Cameras and other tools of up to 5 kg bolt to the end of a robot arm by the screws, recess and dowel of ISO 9409-1-50-4-M6: four M6 threads on a 50 mm circle, a 31.5 mm recess and a 6 mm dowel hole on the circle. This part gives that face and fits the last joint's output flange, which is 55.94 mm across. Behind the flange's end face, eight radial M4 threads lie at 4.5 mm, the gear's screw heads end at 12.5 mm, and the fixed link starts at 20 mm; the gear is 70 mm across. Ahead of the face stand a 21 mm hub, 6 mm high, and a 3 mm dowel, 4 mm high at 14 mm radius, in line with one of the M4 threads. The joint turns with up to 36 N m. The tool face should lie no more than 15 mm ahead, and 88 mm diameter is free. Sixty a year; dusty sets.

The tool covers the front, so the fastening has to come from the side: the part is a cup over the output flange with eight radial M4 screws. Each takes 36 / 0.028 / 8 = 161 N. Their countersunk heads lie 10.5 mm under the 84 mm rim, close to the flange, which keeps bending out of the screws.

The floor is 12 mm thick. The M6 tool threads are 8.2 mm deep and their drills go to 10.2 mm, so the floor stays closed under them. The 31.5 mm recess is 6 mm deep, and the hub fills the 22 mm hole behind it just up to the recess's floor. A blind hole 4.5 mm deep takes the flange's dowel.

The skirt opens to 71 mm, covers the gear and ends 1 mm before the fixed link, to keep dust off.

It is turned from 6061-T6 in two chuckings, drilled and anodised.

CAD program (build123d, mm):

```python
"""Tool flange. The output flange's end face lies at z = 34.5, and z points ahead, to the tool."""

from functools import cache
from build123d import *

class Sizes:
    """A named set of sizes."""

    def __init__(self, **sizes):
        self.__dict__.update(sizes)


PITCH = {2.5: 0.45, 3: 0.5, 4: 0.7, 5: 0.8, 6: 1, 8: 1.25, 10: 1.5}
CLEARANCE = {2.5: 2.9, 3: 3.4, 4: 4.5, 5: 5.5, 6: 6.6, 8: 9, 10: 11}
LEAD_IN = 0.5
PILOT_PLAY = 0.02
BOND = 0.05
RING_D = {1: 124, 2: 124, 3: 112, 4: 98, 5: 84, 6: 84}
CONE_HEAD = 2.24
HEAD_ROOM = 0.3
RADIAL_SCREW = 4
RADIAL_COUNT = 8
RING_GAP = 1
SPIGOT_H = 2.5
WIDE_BOARD = dict(board_d=76, board_hole=14, board_flat=28, mouth_r=24, outlet_r=19, plug_l=8, plug_h=2.5, harness_pins=(-7.5, -2.5, 7), outlet_side=1,
                  phase_pins=(-3.5, 0, 3.5), brake_pin=-12.5, encoder_pin=13.3)
SMALL_BOARD = dict(board_d=56, board_hole=12, board_flat=18.5, mouth_r=18, outlet_r=14, plug_l=3.5, plug_h=1.5, harness_pins=(-5, -3, 5.5), outlet_side=-1,
                   phase_pins=(-3, -1, 1), brake_pin=-11, encoder_pin=12.2)
HALF_BRIDGES, FET_PITCH = [(9.5, -18.5, 0), (19, 0, 90), (9.5, 18.5, 0)], 7.4      # under the wide board: x, y and turn of each low transistor
LARGE = Sizes(tag=25, joints=(1, 2), od=110, circle=102, screw=4, screw_l=35, keeper_l=20, count=12, spline_count=16, body_d=92, seat_t=11,
              flange_t=6, adapter_t=4, outer_h=13, race_d=88, flex_d=62, spline_d=85, spline_h=10, spline_circle=77, spline_screw_l=14,
              out_d=94, neck_d=88, rim_t=4.5, out_seal_d=67, out_t=10, floor_t=11, ring_w=32, dowel=6, dowel_l=12, dowel_r=26,
              link_circle=76, link_screw=5, link_screw_l=14, link_t=11, pilot_d=50,
              stator_d=85, air_d=57, stack=20, winding=6, bearing=(30, 42, 7), race=33.8, lip_d=36, seal_d=37, hub_d=49, rotor_bore=33, end_d=28, shaft_bore=23.5,
              tube_d=22, tube_bore=18, tube_bearing=(20, 27, 4), brake_d=80, brake_l=16, brake_circle=70, small=3, brake_screw_l=16, brake_grip=9.5,
              track_d=50, inner_track_d=34, carrier_d=86, carrier_flat=29, boss_circle=64, lead_r=34, lead_d=5, wire_d=2.6, phase_d=2, bend=8, **WIDE_BOARD,
              watts=630, motor_nm=2, brake_nm=2, rated=140, peak=200, grams=(150, 400, 560, 170, 680, 190, 400))
MEDIUM = Sizes(tag=20, joints=(3, 4), od=90, circle=84, screw=3, screw_l=30, keeper_l=16, count=12, spline_count=16, body_d=76, seat_t=10,
               flange_t=5, adapter_t=3.5, outer_h=10.5, race_d=73, flex_d=50, spline_d=70, spline_h=8, spline_circle=62, spline_screw_l=12,
               out_d=78, neck_d=73, rim_t=3.5, out_seal_d=54, out_t=9, floor_t=9, ring_w=30, dowel=6, dowel_l=12, dowel_r=20,
               link_circle=60, link_screw=4, link_screw_l=12, link_t=9, pilot_d=40,
               stator_d=70, air_d=47, stack=12, winding=6, bearing=(25, 37, 7), race=28.8, lip_d=31, seal_d=32, hub_d=43, rotor_bore=28, end_d=23, shaft_bore=18,
               tube_d=16, tube_bore=13, tube_bearing=(15, 21, 4), brake_d=69, brake_l=15, brake_circle=60, small=3, brake_screw_l=16, brake_grip=9.5,
               track_d=46, inner_track_d=30, carrier_d=75, carrier_flat=26, boss_circle=64, lead_r=30, lead_d=5, wire_d=2.2, phase_d=1.7, bend=7, **WIDE_BOARD,
               watts=270, motor_nm=0.85, brake_nm=1, rated=62, peak=100, grams=(95, 205, 310, 95, 290, 85, 260))
SMALL = Sizes(tag=14, joints=(5, 6), od=70, circle=64, screw=3, screw_l=25, keeper_l=16, count=8, spline_count=8, body_d=56, seat_t=9,
              flange_t=4, adapter_t=3, outer_h=8, race_d=54, flex_d=35, spline_d=50, spline_h=6, spline_circle=44, spline_screw_l=12,
              out_d=56, out_seal_d=38, out_t=9, floor_t=7, ring_w=26, dowel=3, dowel_l=8, dowel_r=14,
              link_circle=42, link_screw=4, link_screw_l=10, link_t=8.5, pilot_d=30,
              stator_d=50, air_d=33, stack=8, winding=4.5, bearing=(20, 27, 4), race=22.4, lip_d=24.5, seal_d=26, hub_d=32.5, rotor_bore=22, end_d=18, shaft_bore=14,
              tube_d=13, tube_bore=10, tube_bearing=(12, 18, 4), brake_d=50, brake_l=10, brake_circle=42, small=2.5, brake_screw_l=12, brake_grip=7.5,
              track_d=34, inner_track_d=25, carrier_d=56, carrier_flat=19.5, boss_circle=47, lead_r=22.5, lead_d=4, wire_d=1.7, phase_d=1.3, bend=5.5, **SMALL_BOARD,
              watts=90, motor_nm=0.27, brake_nm=0.35, rated=14, peak=36, grams=(55, 105, 130, 35, 105, 28, 110))
LIP_T = 1.5
FLEX_T = 4
TAIL_L = 4
FLAT_DEPTH = 0.8
TRACK_H = 7
READ_GAP = 0.6
BOARD_T = 1.6
CARRIER_GRIP = 9.5
BOSS_H = 6                                                 # the boards' undersides carry a fuse of 2.7 and capacitors of up to 4.3
HUB_H = 6
HUB_WALL = 4.5
HUB_LIP = 1
SET_SCREW_L = 4
GUARD_T = 1.2
TOOL_FLOOR = 12
TUBE_SCREW_Z = 2.2
TUBE_KEY_ANGLE = 315
TUBE_KEY_IN = 0.9
SEAT_DOWEL_ANGLE = 90
OVAL_WALL = 1.5
GRIP_LIP_T = 1
GRIP_GAP = 0.5
END_FLOAT = 0.3
BRAKE_START, BOSS_START, CARRIER_START = 30, 60, 75
for s in (LARGE, MEDIUM, SMALL):
    s.adapter_top = s.flange_t + s.adapter_t
    s.flex_top = s.adapter_top + FLEX_T
    s.outer_top = s.flex_top + s.outer_h
    s.spline_top = s.outer_top + 0.5 + s.spline_h
    s.out_top = s.spline_top + s.out_t
    s.top = s.out_top + s.floor_t                          # the face that carries the next link
    s.face = s.top - s.ring_w - RING_GAP                   # the end face of the link that holds the cartridge
    s.front_bearing = s.flange_t - SPIGOT_H
    s.bearing_seat = s.bearing[1] + PILOT_PLAY             # bonded, so that the thin rings keep their running play
    s.seal_z = s.front_bearing + s.bearing[2] + LIP_T
    s.wave_z = s.spline_top - s.spline_h - 2
    s.core_top = s.front_bearing - 1 - s.winding
    s.core_bottom = s.core_top - s.stack
    s.floor = s.core_bottom - s.winding - 1
    s.rear = s.floor - s.bearing[2] - LIP_T
    s.brake_rear = s.rear - s.brake_l
    s.head_z = s.brake_rear - TRACK_H - READ_GAP           # the read head's face, and that of the cable tube's bearing
    s.tube_end = s.head_z - s.tube_bearing[2]
    s.carrier_back = s.tube_end - GRIP_GAP - GRIP_LIP_T - OVAL_WALL
    s.board_z = s.carrier_back - BOSS_H
    s.plug_z = s.board_z - BOARD_T - s.plug_h
    s.lip_top = s.out_top + HUB_H - GUARD_T
    s.tube_top = s.lip_top - HUB_LIP
    s.bundle = (-s.wire_d, 0, s.wire_d)
    s.spline_grip = s.out_t - s.screw - 0.5
    s.link_grip = s.floor_t - s.link_screw - 0.3
    s.half = 180 / s.count
    s.gear_pilot, s.carrier_pilot, s.journal, s.flats = s.race_d + 1, s.brake_d + 1, s.tube_bearing[0], s.end_d - 2 * FLAT_DEPTH
    s.flex_seal_d, s.felt_d, s.grip_bore = s.gear_pilot + 2, s.end_d + 5, s.tube_bearing[1] - 2
    s.out_hub_d = s.journal + 2 * HUB_WALL
RADIAL_Z = SMALL.spline_top + SMALL.out_t / 2
RADIAL_R = SMALL.out_d / 2 + RADIAL_SCREW - 0.5            # the heads lie deep, so that the screws are sheared and not bent
TOOL_CIRCLE, TOOL_RECESS, TOOL_RECESS_H, TOOL_DOWEL = 50, 31.5, 6, 6
UP, DOWN = (Align.CENTER, Align.CENTER, Align.MIN), (Align.CENTER, Align.CENTER, Align.MAX)
FLIP = Rot(180, 0, 0)


def circle_of(d, count, start=0, z=0):
    """Places on a bolt circle."""
    return [Rot(0, 0, start + 360 * k / count) * Pos(d / 2, 0, z) for k in range(count)]


def round_of(r, count, z):
    """Places round a rim, facing outward."""
    return [Rot(0, 0, 360 * k / count) * Pos(r, 0, z) * Rot(0, 90, 0) for k in range(count)]


def profile(*corners):
    """Half the section of a turned piece, from corners (diameter, z) or (diameter, z, chamfer)."""
    points = []
    for k, corner in enumerate(corners):
        here, before, after = (Vector(c[0] / 2, c[1]) for c in (corner, corners[k - 1], corners[(k + 1) % len(corners)]))
        points += [here + (other - here).normalized() * corner[2] for other in (before, after)] if len(corner) > 2 else [here]
    return Face(Wire.make_polygon([(p.X, 0, p.Y) for p in points]))


def drilled(places, d, depth):
    with Locations(*places):
        Cylinder(d / 2, depth, align=DOWN, mode=Mode.SUBTRACT)


def tapped(places, d, depth, blind=True):
    """Threads below the places; a blind one is drilled two pitches deeper."""
    if blind:
        drilled(places, round(d - PITCH[d] + 0.01, 1) if d > 2.5 else d - PITCH[d], depth + 2 * PITCH[d])
    drilled(places, d, depth)


def countersunk(tops, d, depth):
    """Holes for screws whose flat heads end at the places, at the bottom of a counterbore."""
    wide = CONE_HEAD * d + HEAD_ROOM
    drilled(tops, CLEARANCE[d], depth)
    with Locations(*[top * Pos(0, 0, HEAD_ROOM / 2) for top in tops]):
        Cone(d / 2, wide / 2, (wide - d) / 2, align=DOWN, mode=Mode.SUBTRACT)
        Cylinder(wide / 2, 30, align=UP, mode=Mode.SUBTRACT)


for s in (LARGE, MEDIUM, SMALL):
    s.seat_screws = circle_of(s.circle, s.count, s.half, s.outer_top)
    s.keepers = circle_of(s.circle, 2, 0, s.keeper_l + 0.5)
    s.spline_screws = circle_of(s.spline_circle, s.spline_count, 180 / s.spline_count, s.spline_top + s.spline_grip)
    s.link_screws = [p * FLIP for p in circle_of(s.link_circle, s.count, s.half, s.top - s.link_grip)]
    s.brake_screws = [p * FLIP for p in circle_of(s.brake_circle, 3, BRAKE_START, s.rear - s.brake_grip)]
    s.carrier_screws = [p * FLIP for p in circle_of(s.brake_circle, 3, CARRIER_START, s.brake_rear - CARRIER_GRIP)]
    s.bosses = [p * FLIP for p in circle_of(s.boss_circle, 3, BOSS_START, s.board_z)]
    s.tube_screws = round_of(s.journal / 2 + SET_SCREW_L, 4, s.out_top + TUBE_SCREW_Z)[1:3]
    s.tube_key = Rot(0, 0, TUBE_KEY_ANGLE) * round_of(s.journal / 2 - TUBE_KEY_IN, 1, s.out_top + TUBE_SCREW_Z)[0]
    s.seat_dowel, s.flange_dowel = circle_of(s.circle, 1, SEAT_DOWEL_ANGLE)[0], Pos(s.dowel_r, 0, s.out_top)
    s.gap_pads = [Pos(0, 0, s.board_z) * FLIP * Pos(x, y) * Rot(0, 0, turn) * Pos(-FET_PITCH / 2, 0) for x, y, turn in HALF_BRIDGES if s is not SMALL]
    s.ring_set_screw = round_of((s.flats - BOND) / 2 + SET_SCREW_L, 4, s.brake_rear - (TAIL_L + END_FLOAT) / 2)[1]
    s.bearing_z = (s.floor - s.bearing[2], s.front_bearing)
RADIAL_SCREWS = round_of(RADIAL_R, RADIAL_COUNT, RADIAL_Z)


def ring_skirt(s, d, bore):
    """The corners of a ring's skirt, which covers the gear and its screws."""
    bottom, heads = s.face + RING_GAP, s.outer_top + s.screw + 1
    return [(bore, heads, 0.8), (s.od + 1, heads), (s.od + 1, bottom), (d, bottom, LEAD_IN)]


TOOL_TOP = SMALL.out_top + TOOL_FLOOR


@cache
def make_tool_flange():
    s, d, bore = SMALL, RING_D[6], SMALL.pilot_d - 8
    with BuildPart() as flange:
        revolve(profile((s.out_d, s.out_top), *ring_skirt(s, d, s.out_d), (d, TOOL_TOP, 1), (TOOL_RECESS, TOOL_TOP, LEAD_IN), (TOOL_RECESS, TOOL_TOP - TOOL_RECESS_H),
                        (bore, TOOL_TOP - TOOL_RECESS_H), (bore, s.out_top)), Axis.Z)
        countersunk(RADIAL_SCREWS, RADIAL_SCREW, RADIAL_SCREW + 1)
        drilled([s.flange_dowel * FLIP], s.dowel, s.dowel_l / 2 + 0.5)
        tapped(circle_of(TOOL_CIRCLE, 4, 45, TOOL_TOP), 6, 8.2)
        drilled([Pos(TOOL_CIRCLE / 2, 0, TOOL_TOP)], TOOL_DOWEL, 7)
    return flange.part


result = make_tool_flange()
```
